Design the piece that holds a micro gearmotor under a robot car's acrylic deck. One design must serve left and right; 6,000 a year.

Datum: the shaft axis at the gearbox's outer face. The deck's underside is 5 mm above it.

- The gearbox is 12 wide, 10 high and 9 long. Its open plates lie 0 to 0.8, 3.7 to 4.5 and 8.2 to 9 mm behind the face. Seen from that face with the deck on top, gears near the underside fill the space between them from 5.8 to 0.3 mm left of the axis; a pillar stands 5 mm to the right.
- The motor behind it is 12 mm round with flats 10 mm apart, 15 long.
- The deck has 2.9 mm holes 10.5 mm to each side, 8.4 mm behind the face. M2.5 screws come from above, but at one hole per car a button head, 4.7 mm across, comes from below.

Stall torque is 0.07 N m. Pushing the wheel on loads the shaft inward with about 45 N, and pulling it off loads it outward with as much.

The gearmotor already touches the deck, so a saddle from below can clamp it there. The channel is 12.1 mm wide at its floor, and the ears stop 0.2 mm short of the deck, so the screws squeeze the gearmotor before the gap closes.

Endways, a 1.2 mm high rib stands in front of the gearbox's rear plate, 2 mm off the axis, clear of gears and pillar. It takes the 45 N pull, which bends its root at 38 MPa: little under the 40 MPa or so at which ABS yields, though the clamp's friction helps. That margin is too thin: the rib should grow forward from 1.2 to 1.6 mm thick, which brings it down to 21 MPa and has room between the plates. Behind the gearbox the channel's lower corners are rounded to R2.5. The round motor passes, but the square gearbox stops there. About 2.4 mm² of corner takes the 45 N push, or 19 MPa.

Hexagonal traps, 5.1 mm across flats, keep the M2.5 nuts from turning. They also admit the one screw head that comes from below.

It is moulded in ABS. Channel and rib open toward the deck and the traps away from it, so two mould halves suffice. The ends lean 3° where those halves meet.

The model, in CadQuery:

```python
"""Motor bracket. The origin is the datum; y points up to the deck, z outward along the shaft."""

from math import radians, tan
import cadquery as cq

DRAFT, SHUT_OFF = 0.6, 3  # degrees; the second where a mould's halves meet along an edge
SMALL_NUT_AF = 5
GEARBOX_W = 12
GEARBOX_H = 10
GEARBOX_L = 9
PLATE_T = 0.8
BRACKET_WALL, BRACKET_FRONT, BRACKET_L, BRACKET_PLAY = 1.6, -4.3, 14, 0.1
CLAMP_GAP = 0.2  # between its ears and the deck, so that the screws squeeze the gearmotor
EAR_X, EAR_W, EAR_T, EAR_SEAT = 10.5, 8.2, 3.6, 2
KEY_X, KEY_SIZE = 2, (3, 1.2, 1.2)  # stands between the gearbox's plates
SMALL_HOLE = 2.9
BRACKET_TOP, BRACKET_SOLE = GEARBOX_H / 2 - CLAMP_GAP, -GEARBOX_H / 2 - BRACKET_WALL
BRACKET_FACE = cq.Plane(origin=(0, BRACKET_TOP, BRACKET_FRONT), xDir=(1, 0, 0), normal=(0, -1, 0))  # toward the deck; its y lies along the shaft


def bracket_envelope():
    """Between the bracket's two leaning ends."""
    return (
        cq.Workplane(BRACKET_FACE)
        .center(0, -BRACKET_L / 2)
        .rect(4 * EAR_X, BRACKET_L)
        .extrude(BRACKET_TOP - BRACKET_SOLE, taper=SHUT_OFF)
    )


half, floor, slope = (GEARBOX_W + BRACKET_PLAY) / 2, -GEARBOX_H / 2, tan(radians(DRAFT))
bracket = (
    cq.Workplane(BRACKET_FACE)
    .center(0, -BRACKET_L / 2)
    .rect(2 * (half + BRACKET_WALL + GEARBOX_H * slope), BRACKET_L)
    .extrude(BRACKET_TOP - BRACKET_SOLE, taper=DRAFT)
)
ears = (
    cq.Workplane(BRACKET_FACE)
    .center(0, -EAR_W / 2)
    .slot2D(2 * EAR_X + EAR_W, EAR_W)
    .extrude(EAR_T, taper=DRAFT)
)
bracket = bracket.union(ears).intersect(bracket_envelope())

top_half = half + (BRACKET_TOP - floor) * slope
profile = [(-half, floor), (half, floor), (top_half, BRACKET_TOP), (-top_half, BRACKET_TOP)]
pocket = (  # for the N20's gearbox, 12 x 10
    cq.Workplane("XY", origin=(0, 0, -GEARBOX_L - BRACKET_PLAY / 2))
    .polyline(profile)
    .close()
    .extrude(GEARBOX_L)
)
cradle = (  # for its can; the step stops the gearbox as the wheel is pushed on
    cq.Workplane("XY")
    .polyline(profile)
    .close()
    .extrude(-2 * BRACKET_L)
    .edges("|Z and <Y")
    .fillet(2.5)
)
key = cq.Workplane("XY", origin=(KEY_X, floor, PLATE_T - GEARBOX_L + BRACKET_PLAY / 2)).box(
    *KEY_SIZE, centered=(True, False, False)
)
bracket = bracket.cut(pocket).cut(cradle).union(key)

screws = [(-EAR_X, -EAR_W / 2), (EAR_X, -EAR_W / 2)]
traps = (  # for the nuts
    cq.Workplane(BRACKET_FACE)
    .workplane(offset=EAR_SEAT - CLAMP_GAP)
    .pushPoints(screws)
    .polygon(6, SMALL_NUT_AF + 0.1, circumscribed=True)
    .extrude(EAR_T)
)
holes = cq.Workplane(BRACKET_FACE).pushPoints(screws).circle(SMALL_HOLE / 2).extrude(EAR_T)

result = bracket.cut(traps).cut(holes)
```
